Design the insulating base of a three-pole 100 A, 480 V switch. Depth runs from the outside of the box back; other positions are from the rotor axis (up) and middle pole (sideways, plus to the handle).

- Box: insulating sheet to depth 2.5; M5 threads at (+67.5, +44), (-67.5, +44), (+22.5, -94), (-76.5, -94).
- Rotor: 18 mm journals, axis at depth 51, put in from the front. A moulded cover closes over it. The rotor's arm, 28 wide, swings outside the handle-side wall, points up when closed and needs a stop just past there.
- Poles at 44 pitch. Fixed contacts at +54, their feet at depth 19 to 20.5, with M5 joints to 3 mm copper straps at +81.
- Hinge contacts at 0, feet at depth 25, running down to fuse clips at -37, 8 toward the hinge side.
- Fuses 34 across, axes at depth 51.5.
- Neutral: a 3 mm strap behind the deck, at depth 16 to 19. Its lug, 16 wide and 18 high, stands forward through the deck at (-86.5, -3.5), and a 4.2 tapping screw holds the strap at (-70.5, -3.5).
- Arc cheeks: one on each side of every fixed contact, 28.4 over the pair, with tenons 18 long that stand in the deck.
- Jaw insulator: a moulded block behind the straps, its front at depth 16 and its top edge at +75.
- Polarising finger: steel, 12.5 wide, on the box back at +57.5 sideways, from +83.5 upward and up to depth 4.5. It passes under the base's edge.

Plugging on pushes the straps forward. Arcs burn above the deck. Live parts need 5.5 mm of air. 3,000 a year.

Arcs and hot copper rule out ordinary thermoplastics, and bearings, pole walls and eighteen screw points rule out cut sheet. I compression-mould it in BMC, parted at the deck, with 0.5° of draft on its walls and no undercuts.

The deck is 4.5 thick with its front at depth 25. The fixed contacts lie behind it and reach through windows; the hinge contacts sit on its front. A 3 mm skirt carries it down to the sheet at 2.5.

Pole walls rise to depth 51, the rotor axis, and carry half-bearings of 18.3 bore. The rotor drops in and the cover supplies the other halves.

Ribs behind the deck separate the straps. Pads down to depth 19 back the straps against the plugging thrust. The strap joints get 8.2 holes for steel sleeves, so the bolts clamp metal. Barriers 3.6 thick stand between the fuses, up to depth 72.

CAD program (CadQuery, mm):

```python
"""Switch base.

X runs sideways, plus to the handle, with the middle pole at 20.5. Y runs up, with the rotor axis at 339.
Z is the depth from the outside of the box back. Names in _X are depths, names in _Z heights along Y; PIVOT is (depth, height).
"""

import math

import cadquery as cq

SHEET, PLATE = 1.5, 3
WIDTH = 215
CENTRE = 20.5  # x of the middle pole
BASE_SCREWS = [(CENTRE + 67.5, 383), (CENTRE - 67.5, 383), (43, 245), (-56, 245)]
FINGER_SCREW = (78, 442)
M5_CLEAR = 5.5
FINGER_Z = 424
FINGER_W = 12.5
BAR_T = 3
STRAP_X = 16
LINER_T = 1
PIVOT, POLE_PITCH, DRAFT = cq.Vector(51, 339), 44, 0.5
POLES = [CENTRE + POLE_PITCH * i for i in (1, 0, -1)]
BARRIERS = [CENTRE + POLE_PITCH * i for i in (0.5, -0.5)]
DECK = 25
DECK_T = 4.5
WALL = 3
BASE_HALF = 62.5
BARRIER_TOP = 72
CELL_ZS = (318, 431)
COVER_SCREWS = [(y + aside, z) for y in BARRIERS for aside, z in ((-5, CELL_ZS[0] - 5), (0, CELL_ZS[1] + 5))]
CLIP_T = 1.5
CLIP_L = 18
CLIP_FOOT = 19
CLIP_TAIL = 27
FIXED_Z = PIVOT.y + 54
TERMINAL_Z, JOINT_SLEEVE = FIXED_Z + CLIP_TAIL, (8, 5.3, DECK_T)  # the sleeve keeps the joint's bolt force off the deck
FUSE_D = 34
FUSE_X = 51.5
FUSE_SHIFT = 8
LINE_CLIP_Z = 302
FUSES, FUSE_BARRIERS = [y - FUSE_SHIFT for y in POLES], [y - FUSE_SHIFT for y in BARRIERS]
LUG = (16, 18, 35)
NEUTRAL_LUG = (-66, 335.5)
NEUTRAL_SCREW = (-50, 335.5)
HINGE_SCREWS = [(4.5, PIVOT.y - 20), (-FUSE_SHIFT, LINE_CLIP_Z - 18.5)]
PILOT_D = 3.4
BASE_SEAT = DECK + 1.5
JOURNAL_D = 18
ROTOR_ARM = (28, 6)
ARC_T = 1.5
ARC_HALF = CLIP_FOOT / 2 + 2 * CLIP_T + 0.2


def level(z):
    return cq.Workplane("XY", origin=(0, 0, z))


def strip(start, bend, end_bend, end, thickness, inside_r):
    """Section of bent sheet whose middle line runs up, aslant to the left and up again."""
    half, outside_r = thickness / 2, inside_r + thickness
    slant = math.atan2(bend[0] - end_bend[0], end_bend[1] - bend[1])
    rise = half * math.tan(slant / 2)
    corners = [
        (start[0] + half, start[1], 0),
        (bend[0] + half, bend[1] + rise, outside_r),
        (end_bend[0] + half, end_bend[1] + rise, inside_r),
        (end[0] + half, end[1], 0),
        (end[0] - half, end[1], 0),
        (end_bend[0] - half, end_bend[1] - rise, outside_r),
        (bend[0] - half, bend[1] - rise, inside_r),
        (start[0] - half, start[1], 0),
    ]
    points = [(x, y) for x, y, _ in corners]
    section = cq.Sketch().polygon(points + points[:1])
    for x, y, r in corners:
        if r:
            section = section.vertices(cq.NearestToPointSelector((x, y, 0))).fillet(r).reset()
    return section


def span(z, x0, x1, y0, y1):
    """Rectangle between its edges."""
    return level(z).center((x0 + x1) / 2, (y0 + y1) / 2).rect(x1 - x0, y1 - y0)


def pegs(places, r, z0, z1, taper=DRAFT):
    """Drafted round pegs, of radius r at z0."""
    return level(z0).pushPoints(places).circle(r).extrude(z1 - z0, taper=taper)


def cells(wall, left=CENTRE + BASE_HALF, right=CENTRE - BASE_HALF, barriers=BARRIERS):
    """The three pole chambers between walls of that thickness."""
    edges = [left - wall / 2, *barriers, right + wall / 2]
    return [(low + wall / 2, high - wall / 2) for high, low in zip(edges, edges[1:])]


def base_outline():
    left, right, (low, high) = CENTRE + BASE_HALF, CENTRE - BASE_HALF, CELL_ZS
    return [(-63, 238), (left - 5, 238), (left - 5, low - 6), (left, low - 1), (left, 352), (left + 8, 352), (left + 8, 390), (left, 390),
            (left, high), (right, high), (right, 353), (-78, 353), (-78, 321), (right - FUSE_SHIFT, 321), (right - FUSE_SHIFT, 252), (-63, 252)]


foot, under, (low, high) = SHEET + LINER_T, DECK - DECK_T, CELL_ZS
hinge_screws = [(pole + y, z) for pole in POLES for y, z in HINGE_SCREWS]

# drafted block, hollowed from below
rim = cq.Wire.makePolygon([cq.Vector(x, y, DECK) for x, y in base_outline()], close=True)
toe = cq.Wire.makePolygon([cq.Vector(x, y, foot) for x, y in base_outline()], close=True)
toe = toe.offset2D(-(DECK - foot) * math.tan(math.radians(DRAFT)), "intersection")[0]
base = cq.Workplane(obj=cq.Solid.makeLoft([rim, toe], True))
base = base.cut(
    level(foot).polyline(base_outline()).close().offset2D(-WALL, "intersection").extrude(under - foot, taper=DRAFT)
)
for places, r, down in ((BASE_SCREWS, 6.2, foot), (hinge_screws, 5, 11), (COVER_SCREWS[1::2], 5.6, under)):
    base = base.union(pegs(places, r, DECK, down))

# ribs close each pole's room down to the jaw insulator
rib = strip((3, 356), (3, 378), (-7, 389), (-7, 429), 2.5, 2)
base = base.union(level(under).placeSketch(rib).extrude(STRAP_X - under, taper=DRAFT))
for edges in ((37, 39.5, 356, 429), (-40, 81, 355, 357.5)):
    base = base.union(span(under, *edges).extrude(STRAP_X - under, taper=DRAFT))
# and past its top edge down to the insulating sheet
base = base.union(
    level(STRAP_X).pushPoints([(-7, 422), (38.25, 422)]).rect(2.2, 15).extrude(foot - STRAP_X, taper=DRAFT)
)
# pads take the thrust of plugging on
for edges in ((-5, 8, 411, 417), (45, 49.5, 392, 404), (-13, 0, 373, 379), (42, 55, 331, 343), (-56, -44, 331, 343)):
    base = base.union(span(under, *edges).extrude(-CLIP_T))

# pole chambers
base = base.union(
    span(DECK, CENTRE - BASE_HALF, CENTRE + BASE_HALF, low, high).extrude(PIVOT.x - DECK, taper=DRAFT)
)
for cell in cells(WALL):
    base = base.cut(span(PIVOT.x, *cell, low - 5, high - WALL).extrude(DECK - PIVOT.x, taper=DRAFT))

# fuse barriers and rests
for y in FUSE_BARRIERS:
    base = base.union(span(DECK, y - 1.8, y + 1.8, 252, low - 12).extrude(BARRIER_TOP - DECK, taper=DRAFT))
base = base.union(
    level(DECK)
    .pushPoints([(y, LINE_CLIP_Z - 31) for y in FUSES])
    .rect(14, WALL)
    .extrude(FUSE_X - FUSE_D / 2 - DECK, taper=DRAFT)
)
for places, r, top in ((COVER_SCREWS, 5.6, PIVOT.x), ([NEUTRAL_SCREW], 5.6, DECK + 7), (BASE_SCREWS, 5.2, BASE_SEAT)):
    base = base.union(pegs(places, r, DECK, top))

# stops the rotor just past closed
base = base.union(
    level(DECK)
    .center(CENTRE + BASE_HALF + 3, PIVOT.y + 21)
    .rect(8, 7)
    .extrude(PIVOT.x - ROTOR_ARM[0] / 2 - 0.5 - DECK, taper=DRAFT)
)
base = base.cut(
    cq.Workplane("YZ", origin=(0, PIVOT.y, PIVOT.x)).circle(JOURNAL_D / 2 + 0.15).extrude(WIDTH / 2, both=True)
)
# the skirt bridges the finger
base = base.cut(level(foot).center(FINGER_SCREW[0], FINGER_Z + 3).rect(FINGER_W + 2, 12).extrude(PLATE))

# windows widen downwards
spread = 2 * DECK_T * math.tan(math.radians(1))
for places, width, length in (
    ([(y, FIXED_Z) for y in POLES], 2 * (ARC_HALF + ARC_T) + 0.4, CLIP_L + 0.6),
    ([NEUTRAL_LUG], LUG[0] + 0.4, LUG[1] + 0.4),
):
    base = base.cut(
        level(under).pushPoints(places).rect(width + spread, length + spread).extrude(DECK_T, taper=1)
    )

# screw holes
base = base.cut(pegs(BASE_SCREWS, M5_CLEAR / 2, DECK, 0, -DRAFT))
base = base.cut(pegs([(y, TERMINAL_Z) for y in POLES], JOINT_SLEEVE[0] / 2 + 0.1, DECK, 0, -DRAFT))
base = base.cut(pegs(BASE_SCREWS, M5_CLEAR / 2, DECK, BASE_SEAT, -DRAFT))
for places, mouth, deep in ((hinge_screws, DECK, -12), (COVER_SCREWS, PIVOT.x, -12), ([NEUTRAL_SCREW], STRAP_X + BAR_T, 11)):
    base = base.cut(pegs(places, PILOT_D / 2, mouth, mouth + deep))

result = base
```
